- Stiff rim of a domed steriliser lid; it holds the gasket.
- Datum: vessel axis, and the flat flange face on which the shut lid stands, at height 0. That face runs from 402 to 438 mm in diameter.
- Gasket: a heel between radii 210 and 216, 12 mm high, with a 0.6 mm bead outside from height 8 to 12. Its lip reaches in to radius 202 and needs 7 mm of height, open to the steam.
- Dome: 3 mm thick, 480 mm radius, inner rim 410 mm across, joined on top.
- Six clamp forks, 25 mm high, are joined round a 446 mm outside diameter.
- Relief at 2.6 bar: 38 kN upward, held by 6.4 kN at each fork, on radius 237. Tested at 1.5 times that.
- Steam at 134 °C. 600 a year.

The ring must stay flat while the dome pulls at its inside and the clamps at its outside, so I make it a solid 304 section, 31 mm high. Flat bar is rolled and welded to a hoop, then turned all over. That wastes less than cutting a ring from plate.

The dome's membrane pull is 0.26 × 481 / 2 = 63 N/mm, of which 56 acts inward. Over a radius of 205 mm that squeezes the ring with 11.6 kN, or about 22 MPa. Its twist under the clamps I leave to the pressure test.

Only a foot from radius 216 to 219 touches the flange. It makes a metal stop, so the nuts can't crush the gasket. Inside it lie the heel's groove with its undercut, and a 7 mm recess open to the bore, through which steam reaches the lip. On top, a step 1.5 mm deep and 412 mm across centres the dome for welding.

CAD program (FreeCAD, mm):

```python
"""Lid ring."""

import FreeCAD as App
import Part
from FreeCAD import Vector

BORE_R = 200
RING_R, NECK_R = 223, 219
LID_H = 31
NECK_H = 6
GROOVE_IN, GROOVE_OUT, GROOVE_H, LIP_ROOM = 210, 216, 12, 7
BEAD, BEAD_Z = 0.6, 8  # an undercut in the groove keeps the gasket in the open lid
DOME_RIM = 205
DOME_SEAT = 1.5  # a step in the ring centres the dome for welding


def revolved(*section):
    points = [Vector(r, 0, z) for r, z in section]
    face = Part.Face(Part.makePolygon(points + points[:1]))
    return face.revolve(Vector(0, 0, 0), Vector(0, 0, 1), 360)


LID_SECTION = [(BORE_R, LIP_ROOM), (GROOVE_IN, LIP_ROOM), (GROOVE_IN, GROOVE_H), (GROOVE_OUT + BEAD, GROOVE_H), (GROOVE_OUT + BEAD, BEAD_Z),
               (GROOVE_OUT, BEAD_Z), (GROOVE_OUT, 0), (NECK_R, 0), (NECK_R, NECK_H),
               (RING_R - 1, NECK_H), (RING_R, NECK_H + 1), (RING_R, LID_H - 1), (RING_R - 1, LID_H),
               (DOME_RIM + 1, LID_H), (DOME_RIM + 1, LID_H - DOME_SEAT), (BORE_R, LID_H - DOME_SEAT)]

result = revolved(*LID_SECTION)
Part.show(result)
```
